- Front wall of a small fighting robot's pelvis. It holds two leg drives. 40 a year, used indoors.
- Datum: midway between the drives' shafts; y sideways, z up.
- Shafts at y ±30, z 0, each with a boss 13 mm across and 2 mm high. Cases reach from z -10.2 to 30.5, with M2 threads 7.7 mm either side of the shaft at z 28. A 21 mm disc turns 3.5 mm in front of each case.
- Frame bars behind offer M2 threads at y 0, z -9.5 and y ±20.5, z 35. A top plate lies at z 37, out to y ±26.5.
- A third drive, y ±10.2, stands 0.3 mm behind the wall. Its lead outlet sticks out 1.5 mm at z 1.7 to 5.3, and spare lead is wound round its case.
- The legs' links swing up to z -9.1 at y ±6.9, the flanges of their bearings to z -10.9 at y ±5.9, and their screw heads to z -12.4 at y ±3.9.
- Each leg drive stalls at 2.45 Nm.

The wall has to locate two shafts, resist their torque and let a third drive's lead out. A flat plate of 1.5 mm aluminium, laser-cut, does this and stays 2 mm behind the turning discs.

Holes of 13.2 mm centre the bosses. Two countersunk M2 screws hold each case 29 mm from its shaft, so stall puts about 2.45 Nm / (2 x 29 mm) = 42 N on each, even if the wall works alone.

The middle window is 32 mm wide and runs from z -1 to 30. The lead outlet would hit a closed wall, and the 5.8 mm beside the case lets the lead be wound round it. The window's side arms save weight.

The lower edge rises to z -8 on both sides of an 8 mm wide tab for the tie screw. The legs' links pass there with 1.1 mm to spare; a straight edge at the tab's depth would be struck. The bearings' flanges would pass the rounded corners of a 12 mm tab with only 0.14 mm, which the 0.1 mm play of a boss in its hole and the cutting tolerance use up. The 8 mm tab leaves 2 mm to the flanges and 0.8 mm to the screw heads.

The model, in build123d:

```python
"""Pelvis front, drawn flat: x is the brief's y, y is its z, and the countersunk front face is on top."""

from collections import namedtuple
from math import acos, atan2, cos, pi, sin
from build123d import *

T = 1.5                             # the wall's thickness
SOLE_T = 2                          # sets the cutting depth of plain holes
BAR = 4                             # square corner bar
INSET = BAR / 2                     # from a wall to the screws in its corner bar
M2_HOLE = 2.2
SUNK_HEAD = 3                       # JCIS 10-70 type 1 countersunk head, M2
TOOL_HOLE = 2
SERVO_PILOT = 13.2
SERVO_ROW, SERVO_FAR, SERVO_HALFWAY = 7.7, 28, 11               # M2 threads in the case's corners, and the height of the tool holes
HIP_Y = 30
LOBE = 11.5
PELVIS_TOP, PELVIS_HALF, PELVIS_TOP_HALF = 37, 42, 26.5
PELVIS_END_ROW = (20.5,)
PELVIS_TIE_Z = -9.5
PELVIS_END_SCREWS = [(0, PELVIS_TIE_Z)] + [(k * y, PELVIS_TOP - INSET) for k in (-1, 1) for y in PELVIS_END_ROW]
HIP_SERVO_ROWS = [k * HIP_Y + j * SERVO_ROW for k in (-1, 1) for j in (-1, 1)]


def both_sides(points):
    return [(k * x, y) for x, y in points for k in (-1, 1)]


Lobe = namedtuple("Lobe", "x y r")


def outline(*corners):
    """A face, counter-clockwise through corners (x, y), rounded corners (x, y, radius) and round Lobes."""
    rings = [(Vector(c[0], c[1]), c.r if isinstance(c, Lobe) else 0) for c in corners]
    normals = []
    for (p, r), (q, s) in zip(rings, rings[1:] + rings[:1]):
        normals.append(atan2((q - p).Y, (q - p).X) - acos((r - s) / (q - p).length))
    out = lambda angle: Vector(cos(angle), sin(angle))
    bends = []
    for k, (corner, (centre, _)) in enumerate(zip(corners, rings)):
        before, radius = normals[k - 1], corner[2] if len(corner) > 2 else 0
        sweep = (normals[k] - before) % (2 * pi)
        if not isinstance(corner, Lobe):
            if sweep > pi:
                sweep, radius = sweep - 2 * pi, -radius
            centre -= out(before + sweep / 2) * (radius / cos(sweep / 2))
        bends.append([centre + out(before + sweep * f) * radius for f in ((0, 0.5, 1) if radius else (0,))])
    edges = []
    for bend, following in zip(bends, bends[1:] + bends[:1]):
        if len(bend) > 1:
            edges.append(Edge.make_three_point_arc(*bend))
        edges.append(Edge.make_line(bend[-1], following[0]))
    return Face(Wire(edges))


def flipped(corners):
    return [Lobe(-c.x, c.y, c.r) if isinstance(c, Lobe) else (-c[0], *c[1:]) for c in reversed(corners)]


def symmetric(*half):
    """An outline from its +x half, given from the bottom up."""
    return outline(*half, *(c for c in flipped(half) if c[0]))


def holes(points, diameter):
    with Locations(*points):
        Hole(diameter / 2, depth=2 * SOLE_T)


def sunk_holes(points, thickness=T, below=False):
    """For M2 countersunk screws."""
    with Locations(*[Pos(x, y, 0) * Rot(180, 0, 0) if below else Pos(x, y, thickness) for x, y in points]):
        CounterSinkHole(M2_HOLE / 2, SUNK_HEAD / 2, depth=2 * thickness, counter_sink_angle=90)


def pelvis_outline(top):
    """The tie screw's tab is narrow, to clear the bearings and screw heads of the legs' links."""
    return symmetric((4, -12, 2), (4, -8, 1), (19, -8, 2), (22, -LOBE, 3), (PELVIS_HALF, -LOBE, 8), (PELVIS_HALF, 32, 3),
                     (37, 35.5, 3), (PELVIS_TOP_HALF + 2, 35.5, 1), (PELVIS_TOP_HALF, top, 1))


with BuildPart() as plate:
    with BuildSketch():
        add(pelvis_outline(PELVIS_TOP))
        add(symmetric((16, -1, 2), (16, 14.5, 1), (33, 14.5, 2), (33, 25, 2), (16, 25, 1), (16, 30, 2)), mode=Mode.SUBTRACT)
    extrude(amount=T)
    holes(both_sides([(HIP_Y, 0)]), SERVO_PILOT)
    holes([(y, SERVO_HALFWAY) for y in HIP_SERVO_ROWS], TOOL_HOLE)
    sunk_holes(PELVIS_END_SCREWS + [(y, SERVO_FAR) for y in HIP_SERVO_ROWS])

result = plate.part
```
